Please design the support that hangs a stacker truck's hydraulic power unit behind its steel bulkhead.

Datum: the middle of the pump block's lower edge, on its mounting face. x points rearward, z up, and y from the face toward the truck's middle.

- The bulkhead's flat rear face is at x = -150 and runs well above and below.
- The pump's face is 120 mm long and 70 mm high, with two M10 threads at x = ±41, z = 45.
- The unit weighs 22 kg with oil, and its centre lies about 55 mm behind the face. Allow for 3 g downward and 1 g sideways.
- Moving suspension parts pass at y = 9 and beyond; beside the pump they rise to z = 21. A socket must reach the pump bolts from that side.

It works indoors, with some oil mist. We build 200 trucks a year.

A single upright plate can reach from the bulkhead to the pump's face, so nothing needs folding. It is laser cut from 6 mm S235 and welded to the bulkhead by its front edge.

The plate starts at z = 15; the moving suspension passes beside it. It is 110 mm high at the bulkhead and tapers to 50 mm at the pump. Downward shock is easy: 22 x 9.81 x 3 x 150 = 97 N m on a section of 12,100 mm³ gives 8 MPa. Twist sets the thickness. At 3 g the unit, 58 mm off the plate's middle, twists it with 38 N m: 38,000 x 3 / (55 x 6²) = 58 MPa of shear beside the front bolt. At 3 mm, S235 would yield.

Two 11 mm holes take the M10 bolts. They sit 24 mm above the suspension's highest point, so a socket goes straight on. A 30 mm radius eases the step from the taper to the arm.

CAD program (build123d, mm):

```python
"""Pump bracket."""

from build123d import *

X = Vector(1, 0, 0)
Y = Vector(0, 1, 0)
CUT = Mode.SUBTRACT


def grid(us, vs):
    return [(u, v) for u in us for v in vs]


def both(size):
    return (-size, size)


WALL_T = 10
BULKHEAD_X = 420
ROOM_X = BULKHEAD_X + WALL_T
PUMP_X = 580
PUMP_SCREWS = grid(both(41), [45])


def across(axis, height=0):
    """The sketch plane square to an axis: (y, z) across X, (x, z) across Y, (x, y) across Z."""
    return Pos(axis * height) * Location(Plane.YZ if axis == X else Plane.XZ if axis == Y else Plane.XY)


def outline(*corners):
    """A polygon; a third number rounds that corner."""
    with BuildSketch() as sketch:
        Polygon(*[corner[:2] for corner in corners], align=None)
        for u, v, *radius in corners:
            if radius and radius[0]:
                fillet(sketch.vertices().sort_by_distance((u, v, 0))[0], radius[0])
    return sketch.sketch


def pad(sketch, axis, start, end, mode=Mode.ADD):
    extrude(across(axis, start) * sketch, amount=end - start, dir=axis, mode=mode)


def discs(diameter, points):
    with BuildSketch() as sketch:
        with Locations(*points):
            Circle(diameter / 2)
    return sketch.sketch


def boss(diameter, axis, start, end, points=((0, 0),), mode=Mode.ADD):
    pad(discs(diameter, points), axis, start, end, mode)


def holes(diameter, axis, start, end, points=((0, 0),)):
    boss(diameter, axis, start, end, points, CUT)


with BuildPart() as bracket:
    pad(outline((ROOM_X - PUMP_X, 15), (60, 15, 6), (60, 65, 6), (-30, 65, 30), (ROOM_X - PUMP_X, 125)), Y, 0, 6)
    holes(11, Y, 0, 6, PUMP_SCREWS)

result = bracket.part
```
